- Window cleaning robot: closes a vacuum chamber (2.8 kPa, wall 31 round the line between the wheel axes), leads its air to the fan and carries two wheel drives.
- Datum, mm: fan axis x = y = 0; z from the glass. Drive B is drive A turned 180° about the fan axis.
- Rests at z = 23 on stops beside posts 6.4 across, at (±26.2, ±100.2) and (±37, ±33).
- Chamber wall ends at z = 22; a foam gasket 4 wide and 1.5 thick, glued under the plate, is squeezed to 1 on it.
- Fan eye: bore 32, z 43.9 to 45.5, spinning.
- Drive A: wheel bearing 10 x 19 x 5 at (0, 74), z 20 to 25; gear pin, 3 across, at (0, 44) from z = 21.8; worm along x at y = 64.7, z = 37.8, its bearing 4 x 9 x 4 centred at x = -30; motor on the worm's axis, 24.4 across, x 27.5 to 58.3; its plate's foot 1 x 19 at x = 27, on z = 25; output gear on the wheel's axis, up to 51.8 across, z 26 to 33.6; worm wheel with pinion on the gear pin, from z = 26.
- Drive cover: slots 3.1 wide at (0, ±104).
- Pressure tube, bore 2.8, at (-22, 54), from z = 30.
- Worm thrust 22 N both ways; 41 N down on each wheel bearing when the robot is pulled off the glass.
- 60,000 a year.

Lower bearings, pins and worm supports must keep their centres, so I put them all in one ABS moulding: one tool then sets both drives. The plate is 2 mm thick, with eight eyes that drop over the posts.

The wheel bearings press into seats 0.04 under size, with a straight land of 2.8 mm and a ledge below that takes the 41 N. The gear pin presses into 4 mm of boss.

I lower worm, bearing and motor in as one unit, so the bearing's pedestal is open at the top. The pocket is 4.1 wide at the bearing's axis, and its two walls take the thrust either way. Shoes hold the motor plate's foot, and a rib carries the can.

A bell mouth leads into a chimney of about 28 bore. It stands inside the fan eye with 0.4 mm of running gap all round, so little air leaks back. Two 3 mm dowels, tapered above their straight part, find the drive cover's slots. A drafted standpipe with a nipple takes the pressure tube.

CAD program (build123d, mm):

```python
"""Duct plate."""

import functools
import math
from build123d import *

DRAFT = 1.0
RIB_DRAFT = 0.6
WALL = 2.0  # inner mouldings
RIB = 1.2
LEAD_IN = 0.4
BOSS_D = 6.0
PRESS = 0.04  # how much smaller a moulded seat is than the steel part in it
WHEEL_Y = 74
POST_R = 37  # from the line between the wheels
END_POSTS = [(i * POST_R * math.sqrt(0.5), j * (WHEEL_Y + POST_R * math.sqrt(0.5))) for i in (-1, 1) for j in (-1, 1)]
FAN_POSTS = [(i * POST_R, j * 33) for i in (-1, 1) for j in (-1, 1)]
EAR_R = 5.5
PLATE_Z, PLATE_TOP_Z, PLATE_R = 23, 25, 34
DOWEL_Y, DOWEL_D, DOWEL_H = 30, 3, 5
WORM_M, WORM_D, WORM_WHEEL_TEETH = 0.6, 5.4, 60
PIN_Y = -30
WORM_Y, WORM_Z = PIN_Y + (WORM_M * WORM_WHEEL_TEETH + WORM_D) / 2, 37.8
GEAR_Z = 26
PIN_D = 3
PIN_Z = 21.8
MAIN_BEARING, MAIN_BEARING_Z = (10, 19, 5), 20  # 6800
TOP_BEARING = (4, 9, 4)
WORM_BEARING, WORM_BEARING_X = TOP_BEARING, -30  # at the worm's far end, beyond the output gear
CLIP = (3.2, 7, 0.6)  # DIN 6799: groove, outside, thickness
PEDESTAL, PEDESTAL_Z = (7, 12.2), 40.6
SEAT_LAND = 2.8  # the straight length of a moulded journal or seat
MOTOR_X = 27.5
MOTOR_D = 24.4
MOTOR_PLATE_T = 1
MOTOR_FOOT_W = 19
HUMP_X, HUMP_R = (22, 56), 12.8
CHIMNEY_R, CHIMNEY_Z = (14, 15.6), 45.5
SENSOR_AT = (-22, 54)
TUBE_D = 4.6
TUBE_BORE = 3
TUBE_Z = 30
NIPPLE_Z = 36.2
DRIVES = [Location((0, WHEEL_Y, 0)), Location((0, -WHEEL_Y, 0), (0, 0, 180))]


def lean(high, angle=DRAFT):
    return abs(high) * math.tan(math.radians(angle))


def spun(*profile):
    """A profile of (radius, z) corners revolved about z; a third number rounds that corner."""
    with BuildPart() as solid:
        with BuildSketch(Plane.XZ) as section:
            Polygon(*[p[:2] for p in profile], align=None)
            for r, z, radius in (p for p in profile if len(p) == 3):
                fillet(section.vertices().sort_by_distance((r, z, 0))[0], radius)
        revolve(axis=Axis.Z)
    return solid.part


def peg(d, root, tip, draft=RIB_DRAFT):
    """A drafted boss or core pin, d across at its tip."""
    return spun((0, root), (d / 2 + lean(tip - root, draft), root), (d / 2, tip), (0, tip))


def bore(d, mouth, end, lead=LEAD_IN):
    """A straight hole with a lead-in at its mouth."""
    return spun((0, mouth), (d / 2 + lead, mouth), (d / 2, mouth + math.copysign(lead, end - mouth)), (d / 2, end), (0, end))


def seat(d, mouth, end):
    """A bearing's seat: a drafted way in, then a straight land that grips the ring."""
    step = math.copysign(1, end - mouth)
    return spun((0, mouth), (d / 2 + LEAD_IN, mouth), (d / 2 + 0.05, mouth + step * LEAD_IN), ((d - PRESS) / 2, end - step * SEAT_LAND), ((d - PRESS) / 2, end), (0, end))


def block(wide, long, root, tip, draft=RIB_DRAFT, corner=0):
    """A drafted block, wide x long at its tip."""
    with BuildPart() as solid:
        for z, more in ((root, lean(tip - root, draft)), (tip, 0)):
            with BuildSketch(Plane.XY.offset(z)):
                if corner:
                    RectangleRounded(wide + 2 * more, long + 2 * more, corner + more)
                else:
                    Rectangle(wide + 2 * more, long + 2 * more)
        loft(ruled=True)
    return solid.part


def rib(a, b, root, tip, thick=RIB):
    """A drafted rib from a to b."""
    turn = math.degrees(math.atan2(b[1] - a[1], b[0] - a[0]))
    return Location(((a[0] + b[0]) / 2, (a[1] + b[1]) / 2, 0), (0, 0, turn)) * block(math.dist(a, b), thick, root, tip)


def ears(places, radius=EAR_R):
    """Tabs from the line between the wheels out to the posts."""
    with BuildSketch() as tabs:
        for x, y in places:
            SlotCenterPoint((x / 2, (y + max(-WHEEL_Y, min(WHEEL_Y, y))) / 2), (x, y), 2 * radius)
    return tabs.sketch


@functools.cache
def make_duct_plate():
    seat_r, boss_z, shoe_z = MAIN_BEARING[1] / 2, MAIN_BEARING_Z - 1.8, PLATE_TOP_Z + 3.3
    narrower, lip_r = 2 * lean(WORM_Z - PLATE_TOP_Z, RIB_DRAFT), CLIP[1] / 2 + 0.3
    with BuildPart() as pedestal:  # the worm's bearing drops in between four walls, which take its thrust both ways
        add(block(*PEDESTAL, PLATE_TOP_Z, PEDESTAL_Z))
        add(block(WORM_BEARING[2] + 0.1 - narrower, WORM_BEARING[1] - narrower, PEDESTAL_Z, PLATE_TOP_Z), mode=Mode.SUBTRACT)
        add(block(WORM_BEARING[2], WORM_BEARING[1], PEDESTAL_Z, PEDESTAL_Z - 0.8, 25), mode=Mode.SUBTRACT)
        add(block(WORM_BEARING[2] + 1, 1.6, PLATE_TOP_Z, WORM_Z - WORM_BEARING[1] / 2))
        with BuildSketch(Plane.YZ):
            with Locations((0, WORM_Z)):
                Circle(lip_r)
            Polygon((-lip_r, WORM_Z), (lip_r, WORM_Z), (lip_r + 0.1, PEDESTAL_Z), (-lip_r - 0.1, PEDESTAL_Z), align=None)
        extrude(amount=PEDESTAL[0], both=True, mode=Mode.SUBTRACT)
    with BuildPart() as mount:  # one drive's bearing seats, pin boss, dowel and motor bed
        add(peg(2 * seat_r + 2 * WALL, PLATE_Z, boss_z, DRAFT))
        with Locations((0, PIN_Y)):
            add(peg(PIN_D + 3.4, PLATE_Z, PIN_Z - 1.5, DRAFT))
            add(peg(PIN_D + 3.4, PLATE_TOP_Z, GEAR_Z - 0.2, DRAFT))
        with Locations((0, DOWEL_Y, PLATE_TOP_Z)):
            add(spun((0, 0), (DOWEL_D / 2, 0), (DOWEL_D / 2, SEAT_LAND), (DOWEL_D / 2 - 0.5, DOWEL_H), (0, DOWEL_H)))
        with Locations((WORM_BEARING_X, WORM_Y)):
            add(pedestal.part)
        with Locations((MOTOR_X - MOTOR_PLATE_T / 2, WORM_Y)):  # shoes for the motor plate; the front one stops short of the gear
            with Locations((0.7, 0)), GridLocations(0, MOTOR_FOOT_W + 0.2, 1, 2):
                add(block(MOTOR_PLATE_T + 1.2, 2.8, PLATE_TOP_Z, shoe_z))
            add(rib((-1, -MOTOR_FOOT_W / 2 - 1.5), (-1, 1), PLATE_TOP_Z, shoe_z, 1.4))
            add(block(MOTOR_PLATE_T + 0.04, MOTOR_FOOT_W + 0.04, shoe_z, PLATE_TOP_Z, DRAFT), mode=Mode.SUBTRACT)
        add(rib((HUMP_X[1] - 3, WORM_Y - 4), (HUMP_X[1] - 3, WORM_Y + 4), PLATE_TOP_Z, WORM_Z - MOTOR_D / 2))  # rest of the can
    with BuildPart() as plate:
        with BuildSketch(Plane.XY.offset(PLATE_Z)) as outline:
            SlotCenterToCenter(2 * WHEEL_Y, 2 * PLATE_R, rotation=90)
            add(ears(END_POSTS + FAN_POSTS, EAR_R + 1.5))
            with Locations(*[d * Pos(sum(HUMP_X) / 2, WORM_Y) for d in DRIVES]):  # shelves under the motors
                RectangleRounded(HUMP_X[1] - HUMP_X[0], 2 * HUMP_R + 5, 2)
            fillet([v for v in outline.vertices() if abs(math.hypot(v.X, max(0, abs(v.Y) - WHEEL_Y)) - PLATE_R) < 0.01 and abs(abs(v.Y) - WHEEL_Y) > 0.01], 2)
            with Locations(*END_POSTS, *FAN_POSTS):
                Circle(BOSS_D / 2 + 0.35, mode=Mode.SUBTRACT)
            Circle(CHIMNEY_R[0], mode=Mode.SUBTRACT)
        extrude(amount=WALL)
        add(spun((CHIMNEY_R[0] + 1.2, PLATE_Z), (CHIMNEY_R[1] + 0.4, PLATE_Z), (CHIMNEY_R[1] + 0.4, PLATE_TOP_Z), (CHIMNEY_R[1], CHIMNEY_Z), (CHIMNEY_R[0] - 0.2, CHIMNEY_Z), (CHIMNEY_R[0], PLATE_TOP_Z)))
        add(spun((0, PLATE_Z), (CHIMNEY_R[0] + 1.2, PLATE_Z), (CHIMNEY_R[0], PLATE_TOP_Z), (0, PLATE_TOP_Z)), mode=Mode.SUBTRACT)  # bell mouth
        with Locations(*DRIVES):
            add(mount.part)
            add(seat(2 * seat_r, PLATE_TOP_Z, MAIN_BEARING_Z), mode=Mode.SUBTRACT)  # 6800
            add(bore(2 * seat_r - 2.6, boss_z, MAIN_BEARING_Z), mode=Mode.SUBTRACT)
            with Locations((0, PIN_Y)):
                add(bore(PIN_D - PRESS, GEAR_Z - 0.2, PIN_Z, 0.3), mode=Mode.SUBTRACT)
        with Locations(SENSOR_AT):  # standpipe and nipple of the pressure tube
            add([peg(TUBE_D, PLATE_Z, TUBE_Z), spun((0, TUBE_Z), (TUBE_BORE / 2 + 0.2, TUBE_Z), (TUBE_BORE / 2 + 0.1, NIPPLE_Z - 0.5), (TUBE_BORE / 2 - 0.1, NIPPLE_Z), (0, NIPPLE_Z))])
            add([peg(2, PLATE_Z, TUBE_Z - 1.5, DRAFT), peg(1, TUBE_Z - 1.5, NIPPLE_Z, DRAFT)], mode=Mode.SUBTRACT)
    return plate.part


result = make_duct_plate()
```
